In a crystal-growth machine, a 50.8 mm wafer is stuck with indium under a carrier, which a fork brings into the vacuum and hands to a turning holder. Design the carrier. Heights are from its wafer face, as it sits in the holder.

- Holder: a ring with a 54.4 mm opening, widening to 57.4 mm at its top face, which is at 3 mm. Its underside is at 0.5 mm; the wafer must lie below that for a grazing electron beam.
- Fork: 3 mm thick, with a 57 mm gap. It enters from the side at 6.3 to 9.3 mm. Its 65 mm pocket has its floor at 8.3 mm.
- The holder then drops 7.5 mm, and the fork must keep the carrier, wafer clear of the ring.
- A sensor hood, at 19.5 mm, drops with the holder and must clear the carrier.
- Carrier and wafer: at most 0.3 kg.
- Heated from above by radiation, to 630 °C. Nothing may contaminate the wafer.
- Ten a year.

Molybdenum stays clean and stiff at 630 °C, where stainless steel would give off manganese beside the wafer. The part is round, so it is turned.

It is a spool with two rims of 64 mm:

- **Foot:** 54 mm across, 3 mm high, with 0.2 mm of room a side in the ring. It puts the wafer face 0.5 mm below the ring.
- **Lower rim:** from 3 to 5 mm, resting on the ring. The fork enters 1.3 mm above it.
- **Neck:** 54 mm, with 1.5 mm a side in the fork's gap.
- **Upper rim:** from 11 to 13 mm. After the 7.5 mm drop, the pocket's floor is at 15.8 mm on the holder's scale. The wafer, 0.28 mm thick, then clears the ring by 15.8 − 11 − 0.28 − 3 = 1.5 mm, and the rim passes 1.7 mm under the hood.

A 48 mm recess from above leaves a 3 mm floor, which the heater faces directly. It also settles the mass: 15.4 cm³ weighs 0.16 kg, while a solid spool of 33.5 cm³ would weigh 0.34 kg.

The model, in OpenSCAD:

```openscad
// Substrate block.

$fn = 96;

BLOCK_D = 54;
BLOCK_RIM = 64;
BLOCK_STEPS = [3, 5, 11, 13];


// Feature: a half section of (radius, z), revolved about z.
module turn(points) {
    rotate_extrude() polygon(points);
}


module substrate_block() {
    seat = BLOCK_STEPS[0];
    neck = BLOCK_STEPS[1];
    flange = BLOCK_STEPS[2];
    top = BLOCK_STEPS[3];
    r0 = BLOCK_D / 2;
    r1 = BLOCK_RIM / 2;

    turn([[0, 0], [r0, 0], [r0, seat], [r1, seat], [r1, neck], [r0, neck], [r0, flange], [r1, flange], [r1, top],
          [r0 - 3, top], [r0 - 3, seat], [0, seat]]);
}


substrate_block();
```
